This is the floor trough of a 1,250 mm long rail, on which the measuring head of a rehabilitation machine travels. Heights are from the floor, and the other sizes from the rail's middle. A 15 mm plate closes each end within the 1,250 mm. Two 50 mm wide beams stand in the trough along lines 90 mm to each side and bring down about 100 kg and a tilting moment of 2.8 kN m. Four M12 levelling feet, at 585 mm lengthwise and 138 mm sideways, screw into bosses on its floor. A bar for the neighbouring rail is welded to one long side, 16 to 61 mm up, and a locking strip to the inside of a long side, 66 to 72 mm up. Behind the bar, four ribs 8 mm thick and 45 mm high are welded in between that side and the nearer beam, 50 and 154 mm to each side of the middle, and four more stand in line with them between the beams. The carriage's plate passes over both sides at 103 mm, and its skirts hang outside them, 166 mm from the middle. The machine stands indoors; 300 are needed a year.

The pan has to join beams, feet and end plates, and leave the carriage free. I cut it from 3 mm S235 sheet by laser and fold it twice into a U, 1,220 mm long, 320 mm wide and 68 mm high. A blank about 446 mm wide gives floor and both walls without a seam, and 300 a year need no special tool.

The walls end 78 mm above the floor. That covers the joint bar and the locking strip, and leaves 25 mm under the carriage's plate. At 160 mm from the middle they stand 6 mm inside its skirts. The beams take the bending, and the ribs lead the tilting moment between them and the joint bar, which the 3 mm wall alone could not do; the folded walls stiffen the floor's edges beside the feet.

The floor lies 10 mm up, so the feet have room to level it. Their four holes are 13.5 mm, which clears an M12 stud, because the thread is in the bosses. The inner bend radius equals the sheet's thickness, which S235 folds without cracking.

The part in build123d (millimetres):

```python
"""Front pan."""

from build123d import *

CLEAR = {3: 3.4, 4: 4.5, 5: 5.5, 6: 6.6, 8: 9, 10: 11, 12: 13.5}
FRONT_HALF, FRONT_LENGTH = 160, 1250
RAIL_SHEET, END_T = 3, 15
PAN_Z = 10
PAN_TOP = 78
FOOT_IN = 22
FRONT_FEET = (1170, 2 * (FRONT_HALF - FOOT_IN))
CUT = Mode.SUBTRACT
PLANES = {"x": Plane.YZ, "y": Plane.XZ, "z": Plane.XY}
WAYS = {"x": Vector(1, 0, 0), "y": Vector(0, 1, 0), "z": Vector(0, 0, 1)}


def both(size, middle=0):
    return middle - size / 2, middle + size / 2


def corners(w, h, middle=(0, 0)):
    return sorted({(x, y) for x in both(w, middle[0]) for y in both(h, middle[1])})


def outline(*points):
    """A polygon; a third number rounds that corner."""
    with BuildSketch() as sketch:
        turning = sum(a[0] * b[1] - a[1] * b[0] for a, b in zip(points, points[1:] + points[:1]))
        Polygon(*[p[:2] for p in (points if turning > 0 else points[::-1])], align=None)
        for x, y, r in (p for p in points if len(p) > 2 and p[2]):
            fillet(sketch.vertices().sort_by_distance((x, y, 0))[0], r)
    return sketch.sketch


def discs(d, spots=((0, 0),)):
    with BuildSketch() as sketch:
        with Locations(*spots):
            Circle(d / 2)
    return sketch.sketch


def shifted(a, b, c, by):
    """The corner b of the path a, b, c, moved to the left, and the sense in which the path turns there."""
    a, b, c = (Vector(*p[:2]) for p in (a, b, c))
    into = (b - a if b != a else c - b).normalized()
    out = (c - b).normalized() if c != b else into
    moved = b + Vector(-into.Y - out.Y, into.X + out.X) * (by / (1 + into.dot(out)))
    sense = into.cross(out).Z
    return moved.X, moved.Y, (sense > 1e-9) - (sense < -1e-9)


def folded(path, t, r=None):
    """The section of a bent sheet about its middle line; the inner radius is r, or a corner's third number."""
    sides = []
    for side in (1, -1):
        spots = [shifted(a, b, c, side * t / 2) for a, b, c in zip([path[0], *path], path, [*path[1:], path[-1]])]
        sides.append([(x, y, sense and (*p[2:], r or t)[0] + t * (sense != side)) for p, (x, y, sense) in zip(path, spots)])
    return outline(*sides[0], *reversed(sides[1]))


def prism(sketch, axis, span, mode=Mode.ADD):
    """Extrudes a sketch along an axis. Its own axes are (y, z), (x, z) or (x, y)."""
    low, high = sorted(span)
    extrude(Pos(WAYS[axis] * low) * PLANES[axis].location * sketch, high - low, dir=WAYS[axis], mode=mode)


def holes(d, axis, span, spots=((0, 0),)):
    prism(discs(d, spots), axis, span, CUT)


half = FRONT_HALF
length = FRONT_LENGTH
feet = FRONT_FEET

y, z = half - RAIL_SHEET / 2, PAN_Z + RAIL_SHEET / 2
with BuildPart() as pan:
    prism(folded([(-y, PAN_TOP), (-y, z), (y, z), (y, PAN_TOP)], RAIL_SHEET), "x", both(length - 2 * END_T))
    holes(CLEAR[12], "z", (0, PAN_TOP), corners(*feet))

result = pan.part
```
